- Holds a worm and its motor beside a worm wheel. The same unit serves three joints of a robot arm, so 60 a year.
- Origin: the wheel's axis on the mounting face. Worm axis: along X, at y = 17, z = 9.3. The centre distance must stay true.
- Wheel: 26.4 mm across, z = 6.3 to 12.3. A 23 mm disc lies under it from z = 4.3.
- Worm: 11.6 mm across, 8 long, centred at x = 0, with a thrust bearing 4 × 9 × 4 at each end and a shim of about 0.3 at the motor's end.
- The motor, 17 mm across, sits on the +X side. It has two M1.6 threads on a 14 mm circle. Its 4 mm shaft passes through the worm and ends in a 3 mm journal. Both diameters run in bushes 6 mm outside, 2.5 long.
- Thrust along the worm: up to 292 N either way.
- The mounting plates can be drilled to suit. One fitter assembles it by hand.

Thrust and centre distance rule here, so the bracket is one milled block of 6061-T6 with both end walls in it. One 6 mm reamed bore through both walls keeps the two bushes in line.

The space between the walls is open at the top and toward the wheel. Worm and thrust bearings go in sideways and lie in a cradle 0.1 to 0.2 mm below their running height; the motor's shaft then picks them up. The shim takes up the end play.

The tail wall is 2.5 mm thick. If the 4.7 mm back wall alone held it, 292 N at 6.2 mm would give 292 × 6.2 / (14.3 × 2.5² / 6) = 121 MPa, and the floor helps. Both end walls start at y = 11, about 0.4 mm clear of the wheel.

Two 2.5 mm dowel holes lie at x = ±6.5, close under the mesh, to fix the centre distance. Two M2.5 threads in the back wall clamp it down. A 3.2 mm channel along the floor lets a key reach the motor's lower screw.

The model, in CadQuery:

```python
"""Worm bracket."""

import math
import cadquery as cq

EDGE = 0.3  # chamfer on turned edges
SMALL_DOWEL = 2.5
DOWEL_FIT = 0.02  # a dowel's hole is reamed so much under size, or over size where it slides in
PITCHES = {1.6: 0.35, 2: 0.4, 2.5: 0.45, 3: 0.5, 4: 0.7, 6: 1}
CLEARANCE = {1.6: 1.8, 2: 2.4, 2.5: 2.9, 3: 3.4, 4: 4.5, 6: 6.6}
COUNTERBORE = {1.6: 3.2, 2: 4.2, 2.5: 4.8, 3: 6, 4: 8}
RUN_OUT = 2.5  # pitches of core hole under a blind thread

MOTOR_CIRCLE, MOTOR_SCREW = 14, 1.6
THRUST_BEARING = (4, 9, 4)  # F4-9M: bore, outside, height

WORM_HEIGHT, WORM_PITCH_D, WORM_LENGTH = 9.3, 10, 8
WHEEL_MODULE, WHEEL_TEETH = 0.8, 30
WORM_CENTRES = WHEEL_MODULE * WHEEL_TEETH / 2 + WORM_PITCH_D / 2
WORM_TIP = WORM_PITCH_D + 2 * WHEEL_MODULE
WORM_GAP = WORM_LENGTH / 2 + THRUST_BEARING[2] + 0.02  # from the middle to the tail's wall, and to the shim
WORM_SHIM = (8, 4.1, 0.3)  # outside, bore, thickness; picked from 0.1 to 0.5 in steps of 0.05, it leaves the worm 0.05 of end play at most
WORM_SEAT = WORM_GAP + WORM_SHIM[2]  # the motor's wall
WORM_BUSH_D, TAIL_BUSH_LENGTH = 6, 2.5
WORM_FACE, WORM_TAIL = WORM_SEAT + 2.7, WORM_GAP + TAIL_BUSH_LENGTH
WORM_NEAR, WORM_BACK = WORM_CENTRES - 6, (WORM_CENTRES + 6.2, WORM_CENTRES + 10.9)
WORM_LEDGE, WORM_FLOOR, WORM_CORNER = WORM_HEIGHT - THRUST_BEARING[1] / 2 - 0.1, WORM_HEIGHT - WORM_TIP / 2 - 0.2, 1.6
WORM_SCREWS = [(x, sum(WORM_BACK) / 2) for x in (0.5, 7.5)]
WORM_DOWELS = [(x, WORM_NEAR + 2.2) for x in (-6.5, 6.5)]  # right under the mesh: they take its forces, and set the centre distance


def worm_nest(first, last, floor):
    """A room of the thrust bearings or of the worm, open toward the wheel."""
    front = WORM_NEAR - 2 * WORM_CORNER
    return (
        cq.Workplane("XY", origin=(first, front, floor))
        .box(last - first, WORM_BACK[0] - front, 2 * WORM_HEIGHT - floor, centered=False)
        .edges("|Z")
        .fillet(WORM_CORNER)
    )


def tap_cutter(size, depth):
    """A blind tapped hole, upward from the origin, with its core hole."""
    r = size / 2
    core, end = r - PITCHES[size] / 2, depth + RUN_OUT * PITCHES[size]
    tip = end + core * math.tan(math.radians(31))
    return (
        cq.Workplane("XZ")
        .polyline([(0, 0), (r, 0), (r, depth), (core, depth), (core, end), (0, tip)])
        .close()
        .revolve(360, (0, 0, 0), (0, 1, 0))
    )


near, (back, far) = WORM_NEAR, WORM_BACK
half = WORM_LENGTH / 2 + 0.4

bracket = (
    cq.Workplane("XY")
    .polyline([(WORM_FACE, near), (WORM_FACE, far), (5 - WORM_TAIL, far), (-WORM_TAIL, far - 3), (-WORM_TAIL, near)])
    .close()
    .extrude(WORM_HEIGHT + 5)
)
motor_wall = cq.Workplane("XY", origin=(WORM_SEAT, near, 0)).box(
    WORM_FACE - WORM_SEAT, back - near, 2 * WORM_HEIGHT, centered=False
)
bracket = (
    bracket.union(motor_wall)
    .cut(worm_nest(-WORM_GAP, WORM_SEAT, WORM_LEDGE))
    .cut(worm_nest(-half, half, WORM_FLOOR))
)

# screws and dowels, from below
for x, y in WORM_SCREWS:
    bracket = bracket.cut(tap_cutter(2.5, 6.5).translate((x, y, 0)))
dowel_d = SMALL_DOWEL + DOWEL_FIT
bracket = (
    bracket.copyWorkplane(cq.Workplane("YX"))
    .pushPoints([(y, x) for x, y in WORM_DOWELS])
    .cskHole(dowel_d, dowel_d + 2 * EDGE, 90, depth=WORM_LEDGE)
)

# motor screws and bushes, from the motor's side
motor_face = cq.Workplane("YZ", origin=(WORM_FACE, WORM_CENTRES, WORM_HEIGHT))
bracket = (
    bracket.copyWorkplane(motor_face)
    .pushPoints([(0, MOTOR_CIRCLE / 2), (0, -MOTOR_CIRCLE / 2)])
    .hole(CLEARANCE[MOTOR_SCREW], WORM_FACE - WORM_SEAT)
    .copyWorkplane(motor_face)
    .pushPoints([(0, 0)])
    .cskHole(WORM_BUSH_D, WORM_BUSH_D + 2 * EDGE, 90)
)

# to the motor's lower screw
bracket = (
    bracket.copyWorkplane(cq.Workplane("ZY", origin=(-WORM_TAIL, WORM_CENTRES, WORM_HEIGHT - MOTOR_CIRCLE / 2)))
    .pushPoints([(0, 0)])
    .hole(COUNTERBORE[MOTOR_SCREW], WORM_TAIL + WORM_SEAT)
)

result = bracket
```
